A setter should see the pump's swash angle from outside, without instruments. The spindle carries that angle from the swash cradle inside to a pointer on top. It stands on the cradle's pivot axis and turns with it through 15°.

Depths count from the milled pad on the housing:
- 0 to 3.1 mm: recess, 17 mm across
- 3.1 to 17 mm: reamed 12 mm bore, its mouth countersunk to 13.5 mm to lead in a seal, then the open case
- 32 mm: top of the cradle, with a slot 5 mm wide, 17 mm long and 6 mm deep

A dial 2 mm thick with a 9 mm hole is screwed onto the pad afterwards. The pointer is clamped on the spindle's end by an M4 screw and must turn clear of the dial.

The case holds mineral oil at up to 4 bar, which pushes the spindle out with 0.4 N/mm² x 113 mm² = 45 N. It must neither leak nor move out. The spindle goes in from above, once the cradle is in place. Quantity: 1,200 a year.

Only a pointer hangs on this spindle, so it is turned from soft free-cutting steel, 11SMnPb30, and the tang is milled.

**Tang, 4.95 mm thick and 6 mm long.** It drops into the cradle's slot from above and ends 0.5 mm over its floor. The 0.05 mm of play lets the pointer lag by about a quarter of a degree. The slot is longer than the tang, so the two need not line up exactly in that direction.

**Shank of 11.94 mm.** It turns in the 12 mm bore. A groove 8 to 10 mm below the pad puts a 1.5 mm O-ring in the middle part of that bore, with 1.2 mm of room, so it is squeezed by 20%.

**Collar 16 x 3 mm.** It lies in the recess under the dial. The dial's 9 mm hole cannot let it through, so the 45 N of oil force needs no circlip.

**Stub of 8 mm.** It passes through the dial and ends 0.5 mm above it, so the clamped pointer turns free. It is tapped M4.

CAD program (CadQuery, mm):

```python
"""Indicator spindle."""

from math import radians, tan
import cadquery as cq

EDGE = 0.5
ARM_CROWN = 100
DIAL_T = 2
DIAL_Z = 132
SPINDLE_D, SPINDLE_COLLAR, STUB_D, TANG_W, TANG_L = 12, (16, 3), 8, 5, 6
DRILL_POINT = tan(radians(20)) / 2
COARSE = {4: 0.7, 5: 0.8, 6: 1, 8: 1.25, 12: 1.75, 14: 2, 16: 2}


def tapped(top, d, thread):
    """A tapped hole down the axis from the given height, with its core drilled three pitches deeper."""
    pitch = COARSE[d]
    core, depth = d - pitch, thread + 3 * pitch
    return (
        cq.Workplane("XZ")
        .polyline([
            (0, top),
            (d / 2, top),
            (d / 2, top - thread),
            (core / 2, top - thread),
            (core / 2, top - depth),
            (0, top - depth - core * DRILL_POINT),
        ])
        .close()
        .revolve(360, (0, 0), (0, 1))
    )


def band(bore, d, start, end):
    """Half section of a ring or a groove."""
    return [(bore / 2, start), (d / 2, start), (d / 2, end), (bore / 2, end)]


SPINDLE_FOOT, SPINDLE_TOP, SPINDLE_R = ARM_CROWN - TANG_L + EDGE - DIAL_Z, DIAL_T + EDGE, (SPINDLE_D - 0.06) / 2
SPINDLE = [
    (0, SPINDLE_FOOT),
    (SPINDLE_R - EDGE, SPINDLE_FOOT),
    (SPINDLE_R, SPINDLE_FOOT + EDGE),
    (SPINDLE_R, -SPINDLE_COLLAR[1] - 0.05),
    (SPINDLE_COLLAR[0] / 2, -SPINDLE_COLLAR[1] - 0.05),
    (SPINDLE_COLLAR[0] / 2, -0.05),
    (STUB_D / 2, -0.05),
    (STUB_D / 2, SPINDLE_TOP),
    (0, SPINDLE_TOP),
]
SPINDLE_GROOVE = band(SPINDLE_D - 2.4, SPINDLE_D + 1, -10, -8)  # O-ring 9.5 x 1.5

spindle = cq.Workplane("XZ").polyline(SPINDLE).close().revolve(360, (0, 0), (0, 1))
groove = cq.Workplane("XZ").polyline(SPINDLE_GROOVE).close().revolve(360, (0, 0), (0, 1))

# Flats on both sides of the tang
flat_y = (TANG_W - 0.05 + SPINDLE_D) / 2
flats = (
    cq.Workplane("XY", origin=(0, 0, SPINDLE_FOOT))
    .pushPoints([(0, -flat_y), (0, flat_y)])
    .rect(2 * SPINDLE_D, SPINDLE_D)
    .extrude(TANG_L)
)

result = spindle.cut(groove).cut(flats).cut(tapped(SPINDLE_TOP, 4, 6))
```
